Three blades of a 2.2 m wind rotor need a common carrier on the end of the generator's shaft.

Everything is centred on the rotor's axis. The shaft's boss has a 40.06 mm spigot with two flats 36 mm apart, and a shoulder 56 mm across behind it. A washer with a 56 mm rim clamps the carrier against that shoulder with 42 kN. Each blade's root is 50 mm wide, lies flat on the front, and takes M8 bolts at radii of 45, 85, 145 and 190 mm. A nose cone with a 166 mm rim rests on the front between the blades.

Per blade, expect 120 N of wind at a radius of 730 mm and a 2.5 kN outward pull. Braking adds 105 N m in all. When the head swings, each blade adds up to 70 N m of bending at radius 145, which reverses every turn. It works in rain. Plan for 1,500 a year.

Roots, washer and nose cone all rest on one plane, so a flat plate does the job. It is cut by laser from S355, with no weld to suffer from the reversing load.

The middle is a 165 mm disc that backs the nose cone's rim. Three arms, 54 mm wide, run to radius 200 and support the roots past their last bolts. They join the disc with 35 mm radii, which soften the corner where the section changes.

The thickness is 12 mm. At the bolt hole at radius 145, 45.5 mm of width is left. There 120 N × 0.585 m = 70 N m gives about 64 MPa, and the swing can add as much again. On yield alone 8 mm would do: it would see 145 MPa from each, and 290 MPa is still under the yield of 355 MPa. But the swing's share reverses every turn, so fatigue decides. The hole's edge raises that 145 MPa about 1.8 times, to 260 MPa, while S355 with a rolled surface endures only some 190 MPa, and less under the wind's steady load. An 8 mm plate could crack at this hole after enough hard swings. At 12 mm, 64 × 1.8 / 190 + 64 / 470 = 0.74, under the limit of 1.

The plate's front stands 4 mm further from the shoulder than an 8 mm plate's would. The designers of the neighbouring pieces are therefore asked for three things: M8 × 45 bolts for the blades in place of M8 × 40, a washer 4 mm lower, so that the shaft's nut keeps its full thread, and a post 4 mm longer to hold the nose cone.

The eye is milled to 40 mm for a press fit on the spigot. Its flats are 36.2 mm apart, which keeps them out of the press fit but stops the plate from turning far if the clamp ever slips. The 8.5 mm bolt holes are drilled in a jig. The plate is zinc plated.

The part in build123d (millimetres):

```python
"""Hub plate."""

import math
from build123d import *

HUB_T = 12  # set by fatigue at the bolt holes at radius 145
HUB_D = 165
ARM_W, ARM_R, ARM_CORNER, ARM_BLEND = 54, 200, 7, 35
HUB_SPIGOT_D = 40
HUB_FLATS = 36
HUB_FLAT_PLAY = 0.2
HUB_FLAT_CORNER = 4
BLADES = 3
BLADE_BOLT_RS = (45, 85, 145, 190)
CLEARANCE = {4: 4.5, 5: 5.5, 6: 6.6, 8: 8.5, 10: 11}

with BuildPart() as plate:
    with BuildSketch() as star:
        Circle(HUB_D / 2)
        with PolarLocations(ARM_R / 2, BLADES):
            Rectangle(ARM_R, ARM_W)
        fillet([v for v in star.vertices() if math.hypot(v.X, v.Y) < HUB_D / 2 + 1], ARM_BLEND)
        fillet([v for v in star.vertices() if math.hypot(v.X, v.Y) > ARM_R], ARM_CORNER)
    extrude(amount=HUB_T)
    with BuildSketch() as eye:
        Circle(HUB_SPIGOT_D / 2)
        Rectangle(HUB_D, HUB_FLATS + HUB_FLAT_PLAY, mode=Mode.INTERSECT)
        fillet([v for v in eye.vertices() if abs(v.Y) > 1], HUB_FLAT_CORNER)
    extrude(amount=HUB_T, mode=Mode.SUBTRACT)
    for radius in BLADE_BOLT_RS:
        with PolarLocations(radius, BLADES):
            Hole(CLEARANCE[8] / 2)

result = plate.part
```
